The rear cover of a driverless forklift is a plastic shell whose top edge tucks under a sloping steel console. Something must hold that edge from below, across the body. Distances run down the slope from the console's upper edge; depths are square to the console's underside.

- Side frames: inner faces 990 mm apart, ending 128 mm down the slope. The part is carried by them alone.
- Cover: starts at 133 mm, with a wall 4 mm thick. It must be free to grow with heat.
- Two M6 × 16 screws come through the 4 mm console and the cover at 185 mm, 200 to each side of the middle. The cover's holes are 7.5 mm.
- Pull on each screw: 200 N, from hands on the cover.
- Free space under the cover reaches to 230 mm.
- 300 a year, indoors.

The frames end 57 mm short of the screws, so a straight bar 50 mm wide can't reach both. I cut a cranked one from 10 mm S235 plate by laser. Its ends, 50 mm wide, meet the frames between 72 and 122 mm. The middle, 45 mm wide, lies under the cover between 160 and 205.

The top face sits 4.3 mm below the console. That leaves the 4 mm cover wall 0.3 mm of play, so it is held but can still slide as it grows. A tight screw would bend the bar up by that 0.3 mm and pinch the cover. So each screw is turned in until it grips, then half a turn back, which frees 0.5 mm, and thread locker holds it there.

The two M6 threads go right through. A 16 mm screw has 7.5 mm left for them after console, cover and the half turn's 0.5 mm, which takes in the play. With 200 N on each screw, the moment there is 200 × 295 = 59 N m on simple supports. The section through the hole has 39 × 10² / 6 = 650 mm³, so 91 MPa. The screws also lie 88 mm down the slope from the middle of the ends. Each end therefore takes 200 × 88 = 17.6 N m of twist, and a bar that only rested there would tip. So both ends are welded to the frames along top and bottom, with fillets of 4 mm leg that stay below the console. Bending at the ends is at most the same 59 N m: 71 MPa in the plate and 59,000 / (10 × 50 × 2.8) = 42 MPa in the welds. The twist adds 12 MPa of shear in the plate. The crank's four corners are rounded 20 mm.

The part in CadQuery (millimetres):

```python
"""Console bar. x runs up the slope from the console's upper edge, so distances down it are negative; z = 0 is the console's underside."""

import cadquery as cq

FRAME_Y = 495  # inner face of the side frames, from the middle
COVER_WALL = 4
COVER_PLAY = 0.3
CONSOLE_BAR_T, CONSOLE_BAR_SCREWS = 10, [(-185, s * 200) for s in (-1, 1)]


def across(half):
    """An outline from its half at positive second coordinate."""
    return half + [(x, -y) for x, y in half[::-1]]


bar = (
    cq.Workplane("XY")
    .workplane(offset=-COVER_WALL - COVER_PLAY)
    .polyline(across([(-205, FRAME_Y - 105), (-122, FRAME_Y), (-72, FRAME_Y), (-160, FRAME_Y - 120)]))
    .close()
    .extrude(-CONSOLE_BAR_T)
    .edges("|Z")
    .filter(lambda e: abs(e.Center().y) < FRAME_Y - 100)
    .fillet(20)
)
bar = bar.faces(">Z").workplane(origin=(0, 0, 0)).pushPoints(CONSOLE_BAR_SCREWS).hole(6)

result = bar
```
